A safety circuit board on the outside of a mobility robot's side plate needs protection from dust, fingers and loose cables; five covers are needed a year. The board is 92 × 62 × 1.6 mm, centred on the datum, with its underside 5 mm off the plate. A swing arm sweeps past 31 mm from the plate. The robot's deck juts out 34 mm over the plate's upper edge, along one long side of the board; its underside is 46 mm higher than the datum. Leads up to 7 mm thick leave over one short end, within 21 mm either side of the centre line and up to 22 mm above the plate. The cover carries no load and must come off for service with the board left in place.

At five a year a printed nylon box needs no tool, and its ears come with it. It is 100 × 70 mm outside with 2 mm walls, which leaves 2 mm round the board. The height is 28 mm: that clears the arm by 3 mm and leaves 19.4 mm above the board for parts and plugs.

One end has an opening 44 mm wide and 23 mm high, down to the plate. The cover therefore lifts off over the leads without unplugging them. Left bare, the opening would also let in dust and fingers, for the leads fill only a small part of it. So a 3 mm rubber sheet, 52 × 27 mm, is glued over it from outside, with a lap of 4 mm at the sides and above. The sheet has a hole punched to the size of each lead, and a slit from there down to its lower edge: it closes under the leads too, and still lifts off with the cover. Two ears, 3 mm thick, take M3 screws into the plate. They stand on opposite long sides, offset 22 mm either way from the middle, so two screws hold the box against turning. At its full 12 mm the upper ear (y = 40 in the model) would end 46 mm from the middle and so have no gap to the deck: its outer edge is cut back by 1 mm, which gives a gap of 1 mm and leaves 3.3 mm beyond the hole. The upright outer corners have a 3 mm radius.

The model, in CadQuery:

```python
"""Board cover."""

import cadquery as cq

CLEAR = {3: 3.4, 4: 4.5, 5: 5.5, 6: 6.6, 8: 9, 10: 11}
BOX_AT, BOX_SIZE, BOX_EARS = (58, 334), (100, 70, 28), 88

BOX_SCREWS = [(BOX_AT[0] + s * BOX_EARS / 4, BOX_AT[1] + s * (BOX_SIZE[1] / 2 + 5)) for s in (-1, 1)]

long, wide, high = BOX_SIZE
part = cq.Workplane("XY").box(long, wide, high, centered=(True, True, False)).edges("|Z").fillet(3)

ears = [(x - BOX_AT[0], z - BOX_AT[1]) for x, z in BOX_SCREWS]
for x, y in ears:
    ear = (
        cq.Workplane("XY", origin=(x, y, 0))
        .box(12, 12, 3, centered=(True, True, False))
        .edges("|Z")
        .fillet(2)
    )
    part = part.union(ear)

# the upper ear's gap to the deck
part = part.cut(cq.Workplane("XY", origin=(0, 45, 0)).box(long / 2, 2, 3, centered=False))

part = part.cut(cq.Workplane("XY").box(long - 4, wide - 4, high - 2, centered=(True, True, False)))

# cable way; the rubber sheet is a piece of its own, glued over it
part = part.cut(cq.Workplane("XY", origin=(long / 2 - 3, -22, 0)).box(3, 44, high - 5, centered=False))

part = part.cut(cq.Workplane("XY").pushPoints(ears).circle(CLEAR[3] / 2).extrude(3))

result = part
```
